The block feeds air to 24 membrane valves in a DNA synthesizer. Datum: middle of its top face, y to the rear, mm.

- A film and plates, 190 x 40, are clamped on top by M3 screws that enter 5: y ±14, x −81.6 to 81.6 in steps of 6.8, and (±88, 0).
- Cells: x −78.2 to 78.2 in steps of 6.8, y alternately +6.25 and −6.25. Each needs air over a 5 mm circle and 0.3 of room for the film.
- Below each cell sits a 10 wide pilot: outlet on the cell's axis, supply 4 nearer the middle, two M1.7 screws at (4 inward, 3.4 along) and (2.5 outward, 3.4 back). "Along" is +x for cells at +y, and −x for the others.
- Rear face, 14 down: M4 screws at x 0, ±50; M5 air connector at x −71.4.
- M3 spacers: below at (±90, ±14); in front at x ±89, 5.1 down.
- Depth at most 30. Air 0.4 MPa. 40 a year.

All 24 pilots need the same air, so one 8.8 mm gallery runs the full 190 mm, 14 mm below the top. It is tapped G1/8 at both ends for plugs. The rear connector's drilling runs straight into it.

Each cell gets a pocket 5 mm across and 0.4 mm deep, which leaves 0.1 mm beyond the film's travel. A 1.5 mm bore leads from it down to the pilot, passing the gallery with 1.1 mm of wall. The pilot's supply hole lies 2.25 mm from the middle, so an 8 mm drilling from below breaks into the gallery without any cross-drilling.

The block is 24 mm deep. The clamp threads are 6 mm deep for 5 mm of screw.

Aluminium 6061 holds these small threads and mills quickly on all the faces involved. Anodising protects it from solvent drips, but acid eats through the oxide, so acid drips must be wiped off at once.

The part in build123d (millimetres):

```python
"""Main valve block."""

import math
from collections import namedtuple
from build123d import *

Thread = namedtuple("Thread", "d pitch core")
Tapped = namedtuple("Tapped", "thread tap drill")
M1_7, M3, M4, M5 = Thread(1.7, 0.35, 1.35), Thread(3, 0.5, 2.5), Thread(4, 0.7, 3.3), Thread(5, 0.8, 4.2)
G18 = Thread(9.73, 0.907, 8.8)  # G1/8, ISO 228
DRILL_POINT = 140
LEAD_IN = 0.3
METAL_M3 = Tapped(M3, 7, 8.5)
METAL_M4 = Tapped(M4, 8, 9.5)
GUARD_TOP = 210
GUARD_T = 2
GUARD_RESTS_X, GUARD_REST_GAP, POST_FLATS = (-89, 89), 0.5, 5.5  # the sheet guard round the pilots comes to rest on the two front spacers when a hand leans on it
PLATE_T, CHANNEL_T, MEMBRANE_T, BLOCK_T = 6, 4, 0.15, 24  # a thinner film sinks into the channel and lets air pass under it from pocket to pocket
PORT_FACE = MEMBRANE_T + CHANNEL_T
STACK_T = PORT_FACE + PLATE_T
CLAMP_HOLE = Tapped(M3, 6, 7.5)
POCKET_D, POCKET_DEEP, AIR_BORE = 5, 0.4, 1.5
GALLERY_DEEP, GALLERY_TAP, GALLERY_OFFSET = 14, 8, 6.25
PILOT_FEED = (-4, 0)
PILOT_SCREWS = ((-4, 3.4), (2.5, -3.4))
PILOT_HOLE = Tapped(M1_7, 3.8, 4.5)
PILOT_FEED_DEEP = 8
MAIN, MAIN_TOP, CELL_PITCH, MAIN_CELLS = (190, 40), 220, 6.8, 24
MAIN_Z = MAIN_TOP - STACK_T
GUARD_RESTS = [(x, -MAIN[1] / 2, GUARD_TOP - GUARD_T - GUARD_REST_GAP - POST_FLATS / 2 - MAIN_Z) for x in GUARD_RESTS_X]
MAIN_FIXINGS_X = (-50, 0, 50)
MAIN_FEED_X = -10.5 * CELL_PITCH
MAIN_FEED = Tapped(M5, 6, MAIN[1] / 2)
MAIN_ROW = [((k - (MAIN_CELLS - 1) / 2) * CELL_PITCH, 1 if k % 2 == 0 else -1) for k in range(MAIN_CELLS)]
MAIN_SEATS = [(x, side * GALLERY_OFFSET, side) for x, side in MAIN_ROW]
MAIN_CLAMP_ROW, MAIN_CLAMP_END = 14, 88
MAIN_CLAMPS = [((k - MAIN_CELLS / 2) * CELL_PITCH, side * MAIN_CLAMP_ROW) for side in (-1, 1) for k in range(MAIN_CELLS + 1)[::-side]]
MAIN_CLAMPS += [(-MAIN_CLAMP_END, 0), (MAIN_CLAMP_END, 0)]
MAIN_POSTS = [(-90, -14), (-90, 14), (90, 14), (90, -14)]
TOP = (Align.CENTER, Align.CENTER, Align.MAX)


def half_section(*points):
    """Half of a round piece's section, as (radius, height) corners."""
    with BuildSketch(Plane.XZ) as section:
        Polygon(*points, align=None)
    return section.sketch


def tapped_hole(hole, flat=False, angle=DRILL_POINT):
    """A blind tapped hole below z = 0, with a lead-in, and the drill's point or a flat floor."""
    major, core = hole.thread.d / 2, hole.thread.core / 2
    point = 0 if flat else core / math.tan(math.radians(angle / 2))
    with BuildPart() as tool:
        revolve(half_section((0, 0), (major + LEAD_IN, 0), (major, -LEAD_IN), (major, -hole.tap), (core, -hole.tap), (core, -hole.drill), (0, -hole.drill - point)))
    return tool.part


def chamfered_hole(d, depth=None):
    """A hole with a lead-in, in the open part."""
    CounterSinkHole(d / 2, d / 2 + LEAD_IN, depth, 90)


def end_planes(length, y, z):
    """The two end faces of a bar along x, at its gallery."""
    return [Plane(origin=(side * length / 2, y, z), z_dir=(side, 0, 0)).location for side in (-1, 1)]


def pilot_seat(x, y, way):
    """Where a pilot sits under its valve block, with the coil pointing that way along y."""
    return Plane(origin=(x, y, -BLOCK_T), x_dir=(0, way, 0), z_dir=(0, 0, -1)).location


def on_seats(seats, *spots):
    """The (x, y) in the valve block of those spots of each pilot."""
    return [(x + way * v, y + way * u) for x, y, way in seats for u, v in spots]


def air_side(length, gallery_y, seats, clamps, posts):
    """Gallery, pockets, pilot seats, and the tapped holes in the top and the underside."""
    with Locations((0, gallery_y, -GALLERY_DEEP)):
        Cylinder(G18.core / 2, length, rotation=(0, 90, 0), mode=Mode.SUBTRACT)
    with Locations(*end_planes(length, gallery_y, -GALLERY_DEEP)):
        chamfered_hole(G18.d, GALLERY_TAP)
    with Locations(*on_seats(seats, (0, 0))):
        CounterBoreHole(AIR_BORE / 2, POCKET_D / 2, POCKET_DEEP, BLOCK_T)
    with Locations(*clamps):
        add(tapped_hole(CLAMP_HOLE), mode=Mode.SUBTRACT)
    with Locations(*[pilot_seat(*seat) for seat in seats]):
        with Locations(PILOT_FEED):
            Hole(AIR_BORE / 2, PILOT_FEED_DEEP)
        with Locations(*PILOT_SCREWS):
            add(tapped_hole(PILOT_HOLE), mode=Mode.SUBTRACT)
    with Locations(*[pilot_seat(x, y, 1) for x, y in posts]):
        add(tapped_hole(METAL_M3), mode=Mode.SUBTRACT)


with BuildPart() as block:
    Box(*MAIN, BLOCK_T, align=TOP)
    air_side(MAIN[0], 0, MAIN_SEATS, MAIN_CLAMPS, MAIN_POSTS)
    with Locations(Plane(origin=(0, MAIN[1] / 2, -GALLERY_DEEP), x_dir=(1, 0, 0), z_dir=(0, 1, 0))):
        with Locations(*[(x, 0) for x in MAIN_FIXINGS_X]):
            add(tapped_hole(METAL_M4), mode=Mode.SUBTRACT)
        with Locations((MAIN_FEED_X, 0)):
            add(tapped_hole(MAIN_FEED), mode=Mode.SUBTRACT)
    with Locations(*[Location(at, (90, 0, 0)) for at in GUARD_RESTS]):
        add(tapped_hole(METAL_M3), mode=Mode.SUBTRACT)

result = block.part
```
